This plate closes a camera pod and joins it to the tilt shaft. One design must serve both sides of the head. Datum: tilt axis; x outward from the head's middle, y rearward.

- Shaft: 17 mm with a low 5 × 3 key on its rear side, 20 mm shoulder with a 0.5 mm chamfer at x = 60, nut at 74.
- The head's wall ends at 58. From it a 5 mm pin reaches 62.5, 28 mm from the axis, 22.5° above straight forward. With it the plate must stop tilt at 50° down and 95° up.
- Pod tub: rim at x = 64, outside y −101 to 83 and z ±52, inside y −96 to 80 and z ±49; corner radii 4 outside and 11 inside. Its M3 screws, at x = 70.7, come from below at y −38 and 45, and from the rear at z ±26.
- Camera: four M3 pillars at x = 74, y −55 and −21, z ±35; 0.5 kg.
- Stop load: 8 N m. Hose-proof. 200 a year.

Fitting both sides means turning the plate over, so every feature is the same above and below the axis, including threads that one side leaves unused.

It is milled from 6061 plate. A 4 mm flange covers the tub's rim, and a spigot enters the tub with 0.1 mm of play. The spigot's groove, 2 wide and 1.1 deep, holds a 1.5 mm O-ring squeezed by 20 %.

The O-ring alone does not make the pod hose-proof. The keyway runs right through the plate, and its floor lies 8.5 + 1.2 = 9.7 mm from the axis, while the shoulder's flat ends at 9.5: a 0.2 mm gap lets water in along the shaft. The tub's screws also enter behind the O-ring. So the keyway, the shaft's end and the nut's face are bedded in non-setting sealant at assembly, and the screws' heads too. It stays soft, so tub and plate still come off, and it is renewed whenever they do.

The stop is an arc slot, 6 wide and 3 deep, at 28 mm radius and centred straight forward. It spans 143°, which with the pin's play gives the 145° of travel. At 8 N m the pin presses with 8 / 0.028 = 286 N on 5 × 2.5 mm: 23 MPa.

Bosses rise to x = 74 only at the shaft, camera pillars and edge screws. Pockets between them leave 3 mm of plate, to save weight.

CAD program (CadQuery, mm):

```python
"""Pod plate."""

import math
import cadquery as cq


def four(u, v, at=(0, 0)):
    return [(at[0] + a * u, at[1] + b * v) for a in (-1, 1) for b in (-1, 1)]


TILT_DOWN = 50
TILT_UP = 95
PITCH = {2: 0.4, 3: 0.5, 4: 0.7, 5: 0.8, 6: 1, 8: 1.25}
LEAD_IN = 0.5
KEYS = {12: (4, 4, 2.5, 1.8), 17: (5, 3, 1.9, 1.2), 22: (6, 6, 3.5, 2.8)}  # DIN 6885 by shaft, the low form on 17: width, height, depth in shaft and in hub
TILT_END_D = 17
STOP_R, STOP_SLOT = 28, (6, 3)  # a pin in the head's wall runs in an arc slot of the pod plate, so wide and deep
STOP_ARC = TILT_UP + TILT_DOWN - 2 * math.degrees((STOP_SLOT[0] - 5) / 2 / STOP_R)
POD_X, POD_Y, POD_H, POD_WALL, POD_FRONT_WALL, POD_R = (64, 158), (-101, 83), 104, 3, 5, 4
POD_PLATE_X, POD_SPIGOT_X, POD_LUG_X = 60, 68.5, 74
POD_GROOVE = (65.2, 67.2, 1.1)
POD_BOTTOM_SCREWS, POD_REAR_SCREWS = [(70.7, -38), (70.7, 45)], [(70.7, -26), (70.7, 26)]
CAMERA_SCREWS = four(17, 35, (-38, 0))


def tapped(face, d, depth, spots):
    """A blind thread, drilled three pitches deeper."""
    drilled = depth + math.copysign(3 * PITCH[d], depth)
    thread = face.pushPoints(spots).circle(d / 2).extrude(depth)
    return thread.union(face.pushPoints(spots).circle((d - PITCH[d]) / 2).extrude(drilled))


def pod_layer(wall, r, start, end):
    y0 = POD_Y[0] + (wall and wall + POD_FRONT_WALL - POD_WALL)
    y1 = POD_Y[1] - wall
    return (
        cq.Workplane("YZ", origin=(start, (y0 + y1) / 2, 0))
        .rect(y1 - y0, POD_H - 2 * wall)
        .extrude(end - start)
        .edges("|X")
        .fillet(r)
    )


def spigot_layer(start, end, less=0):
    return pod_layer(POD_WALL + 0.1 + less, 11 - less, start, end)


def lugs(w, h, y, z):
    """A pair of lugs, one on each side of the tilt axis."""
    return (
        cq.Workplane("YZ", origin=(face, 0, 0))
        .pushPoints([(y, -z), (y, z)])
        .rect(w, h)
        .extrude(POD_LUG_X - face)
        .edges("|X")
        .fillet(3)
    )


def on_arc(r, angle):
    return r * math.cos(math.radians(angle)), r * math.sin(math.radians(angle))


face, edge, rear = POD_SPIGOT_X, POD_H / 2 - POD_WALL - 0.1, POD_Y[1] - POD_WALL - 0.1
pockets = [(-91, 44), (-64, 44), (-64, 27), (-35, 27)], [(18, 44), (35, 44), (35, 34), (65, 34)]

plate = (
    pod_layer(0, POD_R, POD_PLATE_X, POD_X[0])
    .union(spigot_layer(POD_X[0], POD_GROOVE[0]))
    .union(spigot_layer(*POD_GROOVE))
    .union(spigot_layer(POD_GROOVE[1], face))
)

for half in pockets:
    y, z = half[2]
    pocket = (
        cq.Workplane("YZ", origin=(POD_PLATE_X + 3, 0, 0))
        .polyline(half + [(v, -w) for v, w in half[::-1]])
        .close()
        .extrude(face - POD_PLATE_X - 3)
        .edges("|X and (<Y or >Y or <Z or >Z)")
        .fillet(6.5)
        .edges("|X")
        .edges(cq.selectors.BoxSelector((POD_PLATE_X, y - 1, -z - 1), (POD_LUG_X, y + 1, z + 1)))
        .fillet(2)
    )
    plate = plate.cut(pocket)

inner, outer = STOP_R - STOP_SLOT[0] / 2, STOP_R + STOP_SLOT[0] / 2
a0, a1 = 180 - STOP_ARC / 2, 180 + STOP_ARC / 2
slot = (
    cq.Workplane("YZ", origin=(POD_PLATE_X, 0, 0))
    .moveTo(*on_arc(outer, a0))
    .threePointArc(on_arc(outer, 180), on_arc(outer, a1))
    .tangentArcPoint(on_arc(inner, a1), relative=False)
    .threePointArc(on_arc(inner, 180), on_arc(inner, a0))
    .tangentArcPoint(on_arc(outer, a0), relative=False)
    .close()
    .extrude(STOP_SLOT[1])
)
plate = plate.cut(slot)

camera_y = (CAMERA_SCREWS[0][0] + CAMERA_SCREWS[-1][0]) / 2
camera_w = CAMERA_SCREWS[-1][0] - CAMERA_SCREWS[0][0] + 12
plate = (
    plate.union(cq.Workplane("YZ", origin=(face, 0, 0)).circle(15).extrude(POD_LUG_X - face))
    .union(lugs(camera_w, edge - 30, camera_y, (30 + edge) / 2))
    .union(lugs(14, 12, POD_BOTTOM_SCREWS[1][1], edge - 6))
    .union(lugs(12, 14, rear - 6, POD_REAR_SCREWS[1][1]))
)

for side in (1, -1):
    plate = plate.cut(tapped(cq.Workplane("XY", origin=(0, 0, side * edge)), 3, -side * 7, POD_BOTTOM_SCREWS))
plate = plate.cut(tapped(cq.Workplane("XZ", origin=(0, rear, 0)), 3, 7, POD_REAR_SCREWS))
plate = plate.cut(tapped(cq.Workplane("YZ", origin=(POD_LUG_X, 0, 0)), 3, -7, CAMERA_SCREWS))

# A fitted bore with a lead-in at its start
plate = plate.copyWorkplane(cq.Workplane("ZY", origin=(POD_PLATE_X, 0, 0))).cskHole(
    TILT_END_D, TILT_END_D + 2 * LEAD_IN, 90
)

# The keyway runs out past the shaft's shoulder: at assembly it, the shaft's end, the nut's face and the heads of the tub's screws are bedded in non-setting sealant, which is not drawn
key_w, _, _, key_deep = KEYS[TILT_END_D]
keyway = cq.Workplane("XY", origin=(POD_PLATE_X, 0, 0)).box(
    POD_LUG_X - POD_PLATE_X, TILT_END_D / 2 + key_deep, key_w, centered=(False, False, True)
)
plate = plate.cut(keyway)

result = plate
```
